An underwater vehicle is hauled back by its tether with up to 440 N, straight astern. Design the piece that passes this pull into the frame; 12 a year, for sea water.

The datum is the tether's axis at the anchor's middle: x forward, y to port, z up.

- The tether ends in a moulded waist, 12.6 mm across, between two 18 mm collars 26.2 mm apart. It must go in sideways.
- A flat plate closes the anchor from below at z = -6.5, with M4 screws at y = -12, 12 and 28. The last two continue into the cross bar.
- That bar is 18 mm square, centred on x = 0, with its underside at z = 10. It is plastic and should carry little of the pull.
- The plastic side plate fills y = -20 to -30. Its stern post has a free forward edge, from x = 18.2 at z = -6.5 to x = 15.5 at z = 16.

The stern post is the strong member here, so the anchor hooks round its forward edge. The hook covers the plate's 10 mm, less a 0.5 mm lead-in, over 22.5 mm of height: 440 / 214 = 2.1 MPa on average. The bearing face follows the edge's slope.

The arm that leads to the hook is 6 mm thick, and the pull runs 8 mm beside its middle. That gives 440 × 8 / 135 + 440 / 135 = 29 MPa, little for 6061-T6.

The tether lies 25 mm from the post's middle, which would twist the anchor. A channel 18.2 mm wide and 6 mm deep cups the bar and keeps it square.

A 12.7 mm slot, open below, takes the waist, and the collars bear on the 26 mm long body. The shape is milled from above, then from below, and last at the post's face. The screw at y = -12 has its own blind thread; the other two pass through.

CAD program (build123d, mm):

```python
"""Tether anchor."""

from build123d import *

CLEAR = {2: 2.4, 3: 3.4, 4: 4.5, 5: 5.5, 10: 10.2, 16: 16.5}
PITCH = {2: 0.4, 3: 0.5, 4: 0.7, 5: 0.8, 10: 1.5, 16: 2}
LEAD_IN = 0.5
PLATE_T = 10
SPAN = 230  # between the side plates
INSIDE, OUTSIDE = SPAN / 2, SPAN / 2 + PLATE_T
BAR = 18
TETHER_BAR = (-331, 211, 1)
PLATE_WINDOWS = [
    [(-317, 220, 12), (-298, 63, 12), (-244, 54, 12), (-251, 230, 12)],
    [(-219, 220, 12), (-215, 122, 12), (-58, 122, 12), (-58, 163, 12)],
    [(-213, 89, 12), (-212, 49, 12), (-66, 30, 12), (-62, 91, 12)],
    [(-129, 253, 12), (-129, 219, 12), (-15, 186, 12), (-15, 265, 12)],
    [(15, 266, 12), (15, 186, 12), (72, 186, 30), (146, 240, 12), (146, 266, 12)],
    [(84, 162, 12), (84, 124, 12), (220, 124, 12), (220, 247, 12)],
    [(140, 91, 4), (165, 72, 20), (172, 36, 16), (221, 46, 14), (221, 92, 14)],
    [(246, 232, 12), (246, 128, 12), (316, 130, 14), (322, 166, 12), (346, 176, 10), (352, 198, 12)],
    [(246, 99, 14), (246, 55, 16), (325, 80, 10), (325, 102, 6)]]
TETHER_Y = -95
ANCHOR_L, ANCHOR_END, ANCHOR_LOW, ANCHOR_SEAT, ANCHOR_TOP, ANCHOR_PLAY = 26, 34, -6.5, 10, 16, 0.2  # from the tether's axis
HOOK_T, HOOK_END, HOOK_R = 6, 26, 5
ANCHOR_SLOT, ANCHOR_THREAD = 12.7, 11  # the slot takes the waist of the tether's termination
CLAMP_HOLES = [(0, 12), (0, 28)]
ANCHOR_TAP = (0, -12)


def rounded(corners, plane=Plane.XY):
    """A polygon through (u, v), each corner rounded by its third number if it has one."""
    with BuildSketch(plane) as sketch:
        Polygon(*[corner[:2] for corner in corners], align=None)
        for u, v, radius in (corner for corner in corners if len(corner) == 3):
            fillet(sketch.vertices().sort_by_distance((u, v, 0))[0], radius)
    return sketch.sketch


def half_section(points):
    """Half the section of a round piece, as (diameter, z), ready to revolve about Z."""
    return rounded([(d / 2, *rest) for d, *rest in points], Plane.XZ)


def tapped_hole(d, thread):
    """A blind hole down from z = 0: the thread, and three pitches of tap drill with its point below it."""
    core, depth = d - PITCH[d], thread + 3 * PITCH[d]
    with BuildPart() as hole:
        revolve(half_section([(0, 0), (d, 0), (d, -thread), (core, -thread), (core, -depth), (0, -depth - 0.3 * core)]), Axis.Z)
    return hole.part


def facing(origin, way, up=None):
    """A place whose z points along way, and whose y points along up."""
    return Plane(origin, x_dir=Vector(up).cross(Vector(way)) if up else None, z_dir=way).location


ANCHOR_Z = TETHER_BAR[1] - BAR / 2 - ANCHOR_SEAT
ANCHOR_SIDE, HOOK_TIP = -INSIDE - TETHER_Y, -OUTSIDE - TETHER_Y  # the starboard plate's two faces


def post_edge(z):
    """The stern post's forward edge at a height over the tether's axis, as the anchor's x."""
    (x0, z0, _), (x1, z1, _) = PLATE_WINDOWS[0][:2]
    return x0 + (x1 - x0) * (ANCHOR_Z + z - z0) / (z1 - z0) - TETHER_BAR[0]


def anchor_sketch():
    half, arm = ANCHOR_L / 2, ANCHOR_SIDE + HOOK_T
    return rounded([(-half, HOOK_TIP), (HOOK_END, HOOK_TIP, 2), (HOOK_END, arm, 2), (half, arm, HOOK_R), (half, ANCHOR_END, 2), (-half, ANCHOR_END, 2)])


post = [(-ANCHOR_L, ANCHOR_LOW), (post_edge(ANCHOR_LOW), ANCHOR_LOW), (post_edge(ANCHOR_TOP), ANCHOR_TOP), (-ANCHOR_L, ANCHOR_TOP)]
with BuildPart() as anchor:
    extrude(Pos(0, 0, ANCHOR_LOW) * anchor_sketch(), ANCHOR_TOP - ANCHOR_LOW, dir=(0, 0, 1))
    extrude(rounded(post, Plane.XZ.offset(-ANCHOR_SIDE)), PLATE_T, dir=(0, -1, 0), mode=Mode.SUBTRACT)
    chamfer(anchor.faces().sort_by(Axis.Y)[0].edges().sort_by(Axis.X)[0], LEAD_IN)
    with BuildSketch(Plane.XY.offset(ANCHOR_SEAT)):
        Rectangle(BAR + ANCHOR_PLAY, 2 * ANCHOR_END)
    extrude(amount=BAR, mode=Mode.SUBTRACT)
    with BuildSketch(Plane.YZ):
        with Locations((0, ANCHOR_LOW)):
            SlotCenterToCenter(-2 * ANCHOR_LOW, ANCHOR_SLOT, rotation=90)
    extrude(amount=HOOK_END, both=True, mode=Mode.SUBTRACT)
    with Locations(*CLAMP_HOLES):
        Hole(CLEAR[4] / 2)
    with Locations(facing((*ANCHOR_TAP, ANCHOR_LOW), (0, 0, -1))):
        add(tapped_hole(4, ANCHOR_THREAD), mode=Mode.SUBTRACT)

result = anchor.part
```
